This shaft turns the two cranks that move a toy robot's legs, at 47 rpm and up to 0.1 N m. The datum is the gearbox's middle plane; plus is to the right. Sizes in mm.

- Plain bearings: 4.1 bores, from 9.8 to 13 on each side.
- Cranks: one at each end, from 13.2 outward and 3.6 thick. Their bores are 3.96 mm round with a flat 0.98 mm from the axis, for a press fit. They must stand exactly half a turn apart. Each carries its leg at 4 mm radius, 18.5 from the datum.
- A clutch part with a 3.96 bore is fixed from −8.6 to −1.2 and must not slip.
- A spring, 7.7 outside and 6.3 inside, pushes left with 13 N and needs a support at −8.6. Its other end pushes the clutch part right with the same force.
- A gear passes 2.65 from the axis between −0.8 and 1.2.

100,000 a year, assembled by hand.

At 100,000 a year, heading the shaft from 4 mm wire wastes almost no steel, where turning would cut the whole length down from the collar's size. C10C forms cold without cracking.

The shaft is 33.6 mm long. A collar 7.6 mm across and 1 mm thick has its face at −8.6 mm. It supports the spring, stops the clutch part and leaves 0.2 mm to the left bearing. The passing gear clears the plain shaft by 0.65 mm.

Flats 3.6 mm long are pressed at both ends, on opposite sides. The cranks can then only go on half a turn apart, and the shoulders behind the flats stop them at 13.2 mm. A knurl, rolled on after heading, grips the clutch part. A plain shaft would hold that only by 0.04 mm of press fit, which slackens as the plastic creeps. The knurl has 24 straight grooves from −8 to −5.5 mm, and is 4.1 mm over its crests. It must go no further right, because it swells the clutch part, and the driving gear slides on that from −4.9 mm on with only 0.1 mm of play.

If one leg takes all the torque, its pin pushes with 100/4 = 25 N, 5.3 mm beyond the shoulder. On the flattened section that is 25 × 5.3/3.8 = 35 MPa, which is low for steel.

The part in build123d (millimetres):

```python
"""Crank shaft. Its flats lie on opposite sides, so the cranks go on only half a turn apart, and stop at their shoulders."""

import math
from build123d import *

PIN_CHAMFER = 0.4
CLUTCH_X, OUTPUT_W = -2.4, 2.8  # where the clutch part meets the gear that drives it, and that gear's width
SPRING_L = 4.6
SPRING_SEAT = 1.2
CRANK_SHAFT_D, CRANK_FLAT, CRANK_COLLAR = 4, 1, (7.6, 1)  # a flat at each end, this far from the axis
CRANK_COLLAR_X = CLUTCH_X - OUTPUT_W + SPRING_SEAT - SPRING_L
CRANK_X = 13.2
CRANK_T = 3.6
KNURL_D, KNURL_X, KNURL_GROOVES = 4.1, (-8, -5.5), 24  # it grips the clutch part, and ends short of where the gear slides on that


def tan(degrees):
    return math.tan(math.radians(degrees))


def polar(centre, r, degrees):
    return (centre[0] + r * math.cos(math.radians(degrees)), centre[1] + r * math.sin(math.radians(degrees)))


def bearing(a, b):
    return math.degrees(math.atan2(b[1] - a[1], b[0] - a[0]))


def rect(u0, u1, v0, v1):
    return [(u0, v0), (u1, v0), (u1, v1), (u0, v1)]


def inset(outline, d):
    """The outline with every side moved inward by d."""
    count = len(outline)
    turn = math.copysign(1, sum(outline[i - 1][0] * p[1] - p[0] * outline[i - 1][1] for i, p in enumerate(outline)))
    out = []
    for i, p in enumerate(outline):
        a, b = (polar((0, 0), turn, bearing(*side) + 90) for side in ((outline[i - 1], p), (p, outline[(i + 1) % count])))
        mitre = d / max(1 + a[0] * b[0] + a[1] * b[1], 0.15)
        out.append((p[0] + mitre * (a[0] + b[0]), p[1] + mitre * (a[1] + b[1]), *p[2:]))
    return out


def sides(outline, h):
    """The edges of an outline at h, which is a height or a function of v."""
    points = [Vector(p[0], p[1], h(p[1]) if callable(h) else h) for p in outline]
    corners = [i for i, p in enumerate(outline) if len(p) == 2]
    if not corners:
        return [Edge.make_spline(points, periodic=True)]
    runs = [(points * 2)[a : b + 1] for a, b in zip(corners, corners[1:] + [corners[0] + len(points)])]
    return [Edge.make_line(*run) if len(run) == 2 else Edge.make_three_point_arc(*run) if len(run) == 3 else Edge.make_spline(run) for run in runs]


def ring(outline, h):
    return Wire(sides(outline, h))


def flank(low, high):
    """The face between two edges: flat if they lie in one plane, and ruled if not."""
    a, b, c, d = low @ 0, low @ 1, high @ 1, high @ 0
    if low.geom_type == GeomType.LINE and abs((b - a).cross(d - a).normalized().dot(c - a)) < 1e-8:
        return Face(Wire.make_polygon([a, b, c, d]))
    return Face.make_surface_from_curves(low, high)


def stack(*levels):
    """A solid through (outline, h) levels."""
    edges = [sides(outline, h) for outline, h in levels]
    flanks = [flank(*pair) for low, high in zip(edges, edges[1:]) for pair in zip(low, high)]
    return Solid(Shell([Face(Wire(edges[0])), *flanks, Face(Wire(edges[-1]))]))


def prism(outline, h0, h1, draft=0):
    """True to the outline at h0, and narrower by the draft toward h1; wider, if the draft is negative."""
    if not draft:
        return Solid.extrude(Face(ring(outline, h0)), (0, 0, h1 - h0))
    return stack((outline, h0), (inset(outline, abs(h1 - h0) * tan(draft)), h1))


def cone(at, d, h0, h1, draft=0):
    """The same for a circle of diameter d."""
    plane = Plane((*at, h0), x_dir=(0.6, 0.8, 0), z_dir=(0, 0, h1 - h0))
    length = abs(h1 - h0)
    return Solid.make_cone(d / 2, d / 2 - length * tan(draft), length, plane) if draft else Solid.make_cylinder(d / 2, length, plane)


def steel_pin(d, length, point=PIN_CHAMFER):
    with BuildPart() as pin:
        Cylinder(d / 2, length)
        chamfer(pin.edges().filter_by(GeomType.CIRCLE), point)
    return pin.part


end = CRANK_X + CRANK_T
with BuildPart() as shaft:
    add([steel_pin(CRANK_SHAFT_D, 2 * end), cone((0, 0), CRANK_COLLAR[0], CRANK_COLLAR_X, CRANK_COLLAR_X - CRANK_COLLAR[1]), cone((0, 0), KNURL_D, *KNURL_X)])
    # The knurl's grooves, whose metal is rolled up into the crests
    add([Rot(0, 0, 360 * i / KNURL_GROOVES) * prism([(1.89, 0), (2.1, -0.21), (2.1, 0.21)], *KNURL_X) for i in range(KNURL_GROOVES)], mode=Mode.SUBTRACT)
    add([prism(rect(*sorted((way * CRANK_FLAT, way * CRANK_SHAFT_D)), -3, 3), way * CRANK_X, way * end) for way in (-1, 1)], mode=Mode.SUBTRACT)

result = shaft.part
```
